Over each filter of a pool robot sits a lid that opens by 90° and stays open. Design its frame; a clear window, 3.2 mm thick, is bonded in flush from above. 40,000 a year, in sun and chlorine.

Datum: pool floor under the centre, x outward, mm. The hinge axis runs along y at x 39.5, z 239.8, under a fixed top cover whose edge, at x 51.8, the hinge must pass round. The bridge below offers notches in thin cheeks at y ±44.8 and ±53.2, which the top cover closes to 5.5 wide. Its inner wall at x 45.9, up to z 216.5, stops the open lid; sprung tongues at y ±56 to ±61, with ridges up to z 216.2, can hold it.

The lid covers the top from x 53 to the nose, but for a fixed shoulder on each side: beside these its edge runs from x 53, y ±127 to x 86.5, y ±166, and down the sides to x 93, z 170. From there the body's rim, over which the lid ends, falls to z 130 at the nose. There a latch hook, 14 wide, comes from inside over x 144.3 to 148.6, underside z 145.3. A pad pushes the lid up with 12 N.

Hidden hinges under a fixed edge call for goosenecks. Three on each side, 4.3 mm thick, pass round the cover's edge and carry a 5 mm bar, which lies in the cheeks between them. Behind the axis they run on as horns. At 90° these have turned down and meet the bridge's wall, and the outermost sits behind a tongue's ridge, so stop and detent need no further piece.

The frame has 2.5 mm walls, with upright skirts down to 0.4 mm above the body's rim. A ledge sunk by 3.3 mm takes the window, flush and with a broad bonding face.

The catch hangs under the ledge at the nose, 16 mm wide, its shoulder at z 145, 0.3 mm below the hook. A slanted lower edge pushes the hook aside as the lid is shut.

ASA stands the sun. In the injection mould a slide from each side forms the goosenecks' eyes, and the cavity reaches through the ledge to the catch, with 4° where steel shuts on steel.

The part in build123d (millimetres):

```python
"""Lid. The slate frame, with a sunken ledge for the window."""

import functools
import math
from build123d import *

WALL = 2.5  # of the moulded shells
DRAFT = 1  # degrees, on the rib between the hinges
FINE_DRAFT = 0.6  # degrees, on the skirts, the goosenecks and the window's seat
SHUT_OFF = 4  # degrees, where a mould's steel shuts on steel
ROOT_R = 0.8
SEAM = 0.4  # gap between neighbouring shells
AXLE_Z = 45
BODY_RIM = [(0, 159.5, 200), (42, 152.5, 10), (61, 185, 3), (92, 170.5, 150), (125, 154.5, 150), (150, 140, 80), (166.5, 130), (220, 130)]
SKIRT = [(0, 186.5), (50, 185.5), (88, 181), (120, 172.5), (139, 165), (156, 152.5), (163.5, 132), (166, 70), (167, 0)]  # the slate skirts stand upright
DOME = [(0, 251, 31), (35, 246, 30.5), (70, 230, 26), (105, 206.5, 16.5), (140, 178, 7), (175, 147, 0.5)]  # x, crown, fall at y = 180
DOME_EDGE, WINDOW_T = 4, 3.2
LID_REAR = [(53.3, 127), (86.5, 166)]  # the lid's rear edge in plan
LID_SEAM = [(86.3, 205), (87.8, 184, 30), (94, 168)]  # and in the skirt, in x and z; it leans 4 degrees for the mould's shut-off
WINDOW = [(151.5, 60, 300), (148.5, 151, 16), (86, 165.5), (40, 172)]
LID_POCKET = [*WINDOW[:2], (102, 161.8), (102, 165.6), *WINDOW[2:]]  # the window's seat, with a notch beside each corner
WINDOW_OPENING = [(141, 60, 200), (136, 142, 8), (96, 153, 10), (74, 120, 10)]
HINGE = (39.5, 239.8)
HINGE_BAR = 5
NECK_Y, NECK_T, NECK_R, NECK_HEAD, HORN = (40.6, 49, 57.4), 4.3, (14, 23.7), 3.5, (25.1, 6.4)  # each hinge's three goosenecks and their horns
CATCH_X = 149
CATCH_Z = 145
CATCH_W = 16


def tan(degrees):
    return math.tan(math.radians(degrees))


def mirrored(half):
    """A half outline and its mirror image in the first coordinate, as one run of points."""
    return [*half, *[(-p[0], *p[1:]) for p in half[::-1] if p[0]]]


def flipped(half):
    """A half outline and its mirror image in the second coordinate."""
    return [*half, *[(p[0], -p[1], *p[2:]) for p in half[::-1] if p[1]]]


def oblong(u0, u1, v0, v1, r=0):
    return [(u0, v0, r), (u1, v0, r), (u1, v1, r), (u0, v1, r)]


def place(axis, u, v, w):
    """The point at w along the axis; u and v are the two other coordinates in the order x, y, z."""
    return Vector({"x": (w, u, v), "y": (u, w, v), "z": (u, v, w)}[axis])


def outline(points, axis="z", at=0, inset=0):
    """A closed wire square to the axis, through corners (u, v) or (u, v, radius), drawn in by inset."""
    spots = [Vector(p[0], p[1]) for p in points]
    hand = math.copysign(1, sum(a.cross(b).Z for a, b in zip(spots, spots[1:] + spots[:1])))
    runs = []
    for k, p in enumerate(points):
        before, after = (spots[k] - spots[k - 1]).normalized(), (spots[(k + 1) % len(spots)] - spots[k]).normalized()
        turn = math.atan2(before.cross(after).Z, before.dot(after))
        inward = Vector(0, 0, hand).cross(before + after).normalized()
        corner, convex = spots[k] + inward * (inset / math.cos(turn / 2)), math.copysign(1, turn * hand)
        if len(p) > 2 and p[2] and abs(turn) > 1e-4:
            radius = max(p[2] - convex * inset, 0.3)
            reach, sag = radius * abs(math.tan(turn / 2)), radius * (1 / math.cos(turn / 2) - 1)
            runs.append([corner - before * reach, corner + inward * (convex * sag), corner + after * reach])
        else:
            runs.append([corner])
    runs, edges = [[place(axis, q.X, q.Y, at) for q in run] for run in runs], []
    for run, following in zip(runs, runs[1:] + runs[:1]):
        if len(run) == 3:
            edges.append(Edge.make_three_point_arc(*run))
        edges.append(Edge.make_line(run[-1], following[0]))
    return Wire(edges)


def prism(points, axis, start, end, draft=0, inset=0):
    """An outline extruded along the axis from start to end, narrowing by the draft (widening if that is negative)."""
    first = outline(points, axis, start, inset)
    if not draft:
        return Solid.extrude(Face(first), place(axis, 0, 0, end - start))
    return Solid.make_loft([first, outline(points, axis, end, inset + abs(end - start) * tan(draft))], ruled=True)


def waisted(points, low, high, middle=AXLE_Z):
    """An upright form that narrows both ways from its middle."""
    return Solid.make_loft([outline(points, "z", z, abs(z - middle) * tan(FINE_DRAFT)) for z in (low, middle, high)], ruled=True)


def post(at, axis, start, end, d, draft=0):
    """A round boss or hole of diameter d at start, narrowing by the draft toward end."""
    plane, length = Plane(place(axis, *at, start), z_dir=place(axis, 0, 0, end - start)), abs(end - start)
    return Solid.make_cone(d / 2, d / 2 - length * tan(draft), length, plane) if draft else Solid.make_cylinder(d / 2, length, plane)


def brick(x0, x1, y0, y1, z0, z1):
    return Solid.make_box(abs(x1 - x0), abs(y1 - y0), abs(z1 - z0), Plane((min(x0, x1), min(y0, y1), min(z0, z1))))


def both_sides(*solids):
    """Solids and their mirror images across the middle."""
    return [*solids, *[s.mirror(Plane.XZ) for s in solids]]


def drawn_in(half, inset):
    """The points of an open, clockwise run, moved inward square to it; its ends move along the axes."""
    out = []
    for k, (u, v) in enumerate(half):
        before, after = (Vector(*half[j]) for j in (max(k - 1, 0), min(k + 1, len(half) - 1)))
        here = Vector(u, v)
        way = (here - before).normalized() + (after - here).normalized() if 0 < k < len(half) - 1 else Vector(0, -1) if u else Vector(1 if k == 0 else -1, 0)
        way = way.normalized()
        out.append((u + way.Y * inset, v - way.X * inset))
    return out


def chords(points):
    steps = [math.dist(a, b) for a, b in zip(points, points[1:])]
    return [sum(steps[:k]) for k in range(len(points))]


def plan_wire(quarter, z, inset):
    """A smooth closed outline in plan through a quarter's points."""
    whole = lambda q: [*q, *[(x, -y) for x, y in q[-2::-1]]]
    half, steps = whole(drawn_in(quarter, inset)), chords(whole(SKIRT))
    return Wire([Edge.make_spline([Vector(s * x, s * y, z) for x, y in half], [Vector(s, 0, 0), Vector(-s, 0, 0)], parameters=steps, scale=False) for s in (1, -1)])


def common(a, b):
    """What two solids share, as one shape."""
    return Part(a.intersect(b).solids())


def bends(part, where):
    """The edges whose middles lie where that test holds, each with the sine of its bend: positive outside, negative inside."""
    sides = {}
    for face in part.faces():
        for edge in face.edges():
            sides.setdefault(edge, []).append(face)
    found = [(edge, faces) for edge, faces in sides.items() if len(faces) == 2 and where(edge @ 0.5)]
    return [(edge, a.normal_at(edge @ 0.5).cross(b.normal_at(edge @ 0.5)).dot(edge % 0.5)) for edge, (a, b) in found]


def inside_corners(part, where):
    return [edge for edge, bend in bends(part, where) if bend < -0.5]


@functools.cache
def dome(inset):
    """All that lies under the vault of lids, windows and shoulders."""
    rows, sections = [*[(-x, z, fall) for x, z, fall in DOME[:0:-1]], *DOME], []
    for k, (x, z, fall) in enumerate(rows):
        a, b = rows[max(k - 1, 0)], rows[min(k + 1, len(rows) - 1)]
        slope, edge_slope = (b[1] - a[1]) / (b[0] - a[0]), (b[1] - b[2] - a[1] + a[2]) / (b[0] - a[0])
        top, edge = z - inset * math.hypot(1, slope), z - fall * (200 / 180) ** 2 - inset * math.hypot(1, edge_slope, fall / 90)
        vault = Edge.make_bezier((x, -200, edge), (x, 0, 2 * top - edge), (x, 200, edge))
        sections.append(Wire([vault, *Wire.make_polygon([(x, 200, edge), (x, 200, 80), (x, -200, 80), (x, -200, edge)], close=False).edges()]))
    return Solid.make_loft(sections)


@functools.cache
def crown(inset):
    """The slate top: the skirt under the vault, with a rounded edge."""
    with BuildPart() as top:
        add(Solid.make_loft([plan_wire(SKIRT, z, inset + (z - 150) * tan(FINE_DRAFT)) for z in (100, 260)], ruled=True))
        add(dome(inset), mode=Mode.INTERSECT)
        fillet([e for e in top.edges() if e.bounding_box().min.Z > 130], DOME_EDGE - inset)
    return top.part.solid()


def under_rim(lift):
    """All that lies under the line between the white body and the slate shells."""
    return prism(mirrored([*BODY_RIM, (220, 60)]), "y", -230, 230, inset=-lift)


def lid_zone(inset):
    """The lid's share of the top, in plan and in the skirt."""
    with BuildPart() as zone:
        add(prism(flipped([*LID_REAR, (LID_REAR[1][0] - 1, 220), (220, 220)]), "z", 100, 270, inset=inset))
        add(both_sides(prism([*LID_SEAM, (LID_SEAM[-1][0] + 8, 150), (70, 150), (70, LID_SEAM[0][1])], "y", LID_REAR[1][1] + 4, 225, inset=-inset)), mode=Mode.SUBTRACT)
    return zone.part


def window_zone(inset, plan=LID_POCKET):
    return prism(flipped(plan), "z", 150, 270, -FINE_DRAFT, inset)


def about_hinge(points):
    return [(HINGE[0] + p[0], HINGE[1] + p[1], *p[2:]) for p in points]


def neck_eye():
    """The room in a gooseneck, which passes round the top cover's edge."""
    start, end = NECK_Y[0] - 3, NECK_Y[-1] + 3
    arm = about_hinge([(-32, NECK_HEAD), (7.8, NECK_HEAD, NECK_HEAD), (-5, -10.8), (-5, -20), (-32, -20)])
    room = post(HINGE, "y", start, end, 2 * NECK_R[0], -FINE_DRAFT).fuse(brick(10, HINGE[0] + 9, start, end, HINGE[1] + 1, 270))
    return room.cut(prism(arm, "y", start, end, FINE_DRAFT))


def lid_hinge():
    """Three goosenecks on a bar."""
    (horn, drop), ends = HORN, (NECK_Y[0] - 2.8, NECK_Y[-1] + 2.8)
    neck = common(post(HINGE, "y", *ends, 2 * NECK_R[1]), brick(10, 52, *ends, 200, HINGE[1] + 2))
    head = prism(about_hinge([(-horn, -drop), (-horn - 0.2, 0), (-horn + 0.3, 6), (6, 6), (6, -drop)]), "y", *ends)
    blank = neck.fuse(head, prism([(47, 217.4), (47, 238), (72, 238), (71.5, 214, 3)], "y", *ends))
    slabs = [waisted(oblong(0, 80, y - NECK_T / 2, y + NECK_T / 2), 205, 250, HINGE[1]) for y in NECK_Y]
    return [*[common(blank, slab).cut(neck_eye()) for slab in slabs], post(HINGE, "y", NECK_Y[0], NECK_Y[-1], HINGE_BAR)]


def catch_room(out):
    """All that lies over the shoulder of the lid's catch."""
    room = prism(oblong(CATCH_X - 3.7, CATCH_X + 5, -CATCH_W / 2 - 0.5, CATCH_W / 2 + 0.5), "z", CATCH_Z - 0.1, 180, -SHUT_OFF, -out)
    return room.cut(brick(CATCH_X + 0.3 + out, 170, -20, 20, 140, 185))


ledge = WINDOW_T + 0.1
with BuildPart() as lid:
    add(crown(0))
    add(crown(WALL).cut(window_zone(-WALL).cut(dome(ledge + WALL))), mode=Mode.SUBTRACT)
    add(lid_zone(0), mode=Mode.INTERSECT)
    add([under_rim(SEAM), prism(flipped(WINDOW_OPENING), "z", 100, 270)], mode=Mode.SUBTRACT)
    add(both_sides(*lid_hinge(), common(prism(oblong(69.5, 72.5, -1, NECK_Y[-1]), "z", 226, 215, DRAFT), dome(ledge + 1))))
    fillet(inside_corners(lid.part, lambda p: 69 < p.X < 73 and abs(p.Y) < NECK_Y[0] - NECK_T and p.Z > 218), ROOT_R)
    add(window_zone(0).cut(dome(ledge), brick(30, HINGE[0] + 6.5, -190, 190, 200, 280)), mode=Mode.SUBTRACT)
    # Catch, under a window in the ledge
    add(catch_room(0), mode=Mode.SUBTRACT)
    catch = [(CATCH_X + 0.25, 163), (CATCH_X, CATCH_Z), (CATCH_X - 3.5, CATCH_Z), (CATCH_X - 3.5, CATCH_Z - 0.8), (CATCH_X + 0.3, CATCH_Z - 5),
             (CATCH_X + 2.2, CATCH_Z - 5), (CATCH_X + 2.8, 161)]
    add(common(prism(catch, "y", -12, 12), prism(oblong(140, 160, -CATCH_W / 2, CATCH_W / 2), "z", CATCH_Z - 6, 170, -SHUT_OFF)))

result = lid.part
```
